- Floating joint for two air cylinders in a load port: one docks the pod, the other turns the door's keys. 2 a port, 800 a year.
- Rod: M8 thread. A thin nut and a washer 16 mm across are already on it, and 14.4 mm of thread stands out beyond the washer.
- Driven lug: 12 mm thick with a 12 mm hole. It sits against the washer and has to be carried both ways, with 157 N pushing and 132 N pulling.
- Rod and lug may be 0.5 mm out of line. The lug must stay free to shift by that much after everything is locked, with about 0.1 mm of play along the rod.
- Room behind the lug: 7 mm.
- It works in clean-room air, beside the wafers in one of its places.

If a nut clamped the lug straight to the rod, any error of alignment would load the piston's seals. This sleeve is tightened against washer and nut instead, and the lug floats around it.

The barrel is 12.1 mm long, 0.1 more than the lug, so locking never pinches it. At 11 mm across it has 0.5 mm of float all round in the lug's hole, and still 1.5 mm of wall over the M8 thread.

A head 16 mm across and 4 thick pulls the lug back on a ring of 88 mm²: 132 N / 88 mm² = 1.5 MPa. Two flats, 14 mm apart, take a spanner. They stop 0.9 mm short of the bearing face, which stays a full ring.

The shape is round apart from the flats, so it is turned from bar and tapped right through. Stainless 303 cuts freely and needs no plating that could flake into clean air.

The part in CadQuery (millimetres):

```python
"""Large rod sleeve."""

import cadquery as cq

SIDES = (-1, 1)

G18 = 9.73
ROUND_20 = dict(bore=20, stroke=80, d=27, cap=16, dead=60, nose=22, nose_l=20, rod=8, neck=24, thread=20, port=G18)
SLEEVE = {6: (8, 12), 8: (11, 16)}  # for each rod: barrel, head
LUG_T = 12
SLEEVE_HEAD_T = 4
SLEEVE_FLAT_Z = 13
SLEEVE_END_PLAY = 0.1

m = ROUND_20["rod"]

barrel, head = SLEEVE[m]
neck = LUG_T + SLEEVE_END_PLAY

# spanner flats
flats = (
    cq.Workplane("XY", origin=(0, 0, SLEEVE_FLAT_Z))
    .pushPoints([(side * (head - 1), 0) for side in SIDES])
    .rect(head, head)
    .extrude(neck + SLEEVE_HEAD_T - SLEEVE_FLAT_Z)
)

sleeve = (
    cq.Workplane("XY")
    .circle(barrel / 2)
    .extrude(neck)
    .faces(">Z")
    .workplane()
    .circle(head / 2)
    .extrude(SLEEVE_HEAD_T)
    .cut(flats)
    .faces("<Z")
    .workplane(origin=(0, 0, 0))
    .hole(m)
)

result = sleeve
```
